Two steel flux pipes, 25.4 mm in diameter and 60 mm apart between centres, run one above the other along the flat side of a painted steel boom, the lower one's axis 20 mm above that side's lower edge, and at two places something fixed to the boom must locate them. Users have to be able to take the pipes out with a hex key, so a loose outer half, drawn to match, will close over them. Just beyond the supports the pipes carry hoses with clips 34 mm across the band, which mustn't touch the boom; the clips' worms reach 26 mm from the pipe's axis and face away from the boom. The maker needs 120 of these a year.

Both pipes fit in one block, so this is half of a twin clamp, welded to the boom. I cut it from 19.05 mm S235 plate with the pipes running through the thickness: the laser then makes both half-round seats and the outline in one pass.

The pipe axis lies 22 mm from the boom, so the clips' 34 mm bands pass with 5 mm to spare. A worm turned towards the boom would foul it by 4 mm, so the worms must stay on the outer side. Each seat is cut to the pipe's own 25.4 mm, but the block stops 0.5 mm short of the axis. Two halves therefore leave a 1 mm gap, and the screws grip the pipes before the blocks meet.

The block is 120 mm high, and its lowest 10 mm hang below the boom's side, so the weld runs down the two long edges and across the top. Three M6 threads, one between the pipes and one 51 mm to either side of it, put a screw on both sides of each pipe. At the tightest point 5.3 mm of steel remains between thread and seat.

The part in OpenSCAD (millimetres):

```openscad
// Pipe seat. The pipes run along z, y is up and the boom's side lies at x = 22.

$fn = 96;

SIDES = [-1, 1];
PIPE_D = 25.4;
PIPE_GAP = 60;
CLAMP_T = 19.05;
CLAMP_HALF = 22;
CLAMP_SPLIT = 0.5;
CLAMP_SPAN = [-60, 60];
CLAMP_BOLT_Z = [-51, 0, 51];
eps = 0.01;

// One half of a twin clamp; the pipes lie on x = 0.
module clamp_half(screw_hole) {
    difference() {
        translate([CLAMP_SPLIT, CLAMP_SPAN[0], 0])
            cube([CLAMP_HALF - CLAMP_SPLIT, CLAMP_SPAN[1] - CLAMP_SPAN[0], CLAMP_T]);

        for (j = SIDES)
            translate([0, j * PIPE_GAP / 2, -eps])
                cylinder(d = PIPE_D, h = CLAMP_T + 2 * eps);

        for (z = CLAMP_BOLT_Z)
            translate([0, z, CLAMP_T / 2])
                rotate([0, 90, 0])
                    cylinder(d = screw_hole, h = CLAMP_HALF + eps);
    }
}

clamp_half(6);
```
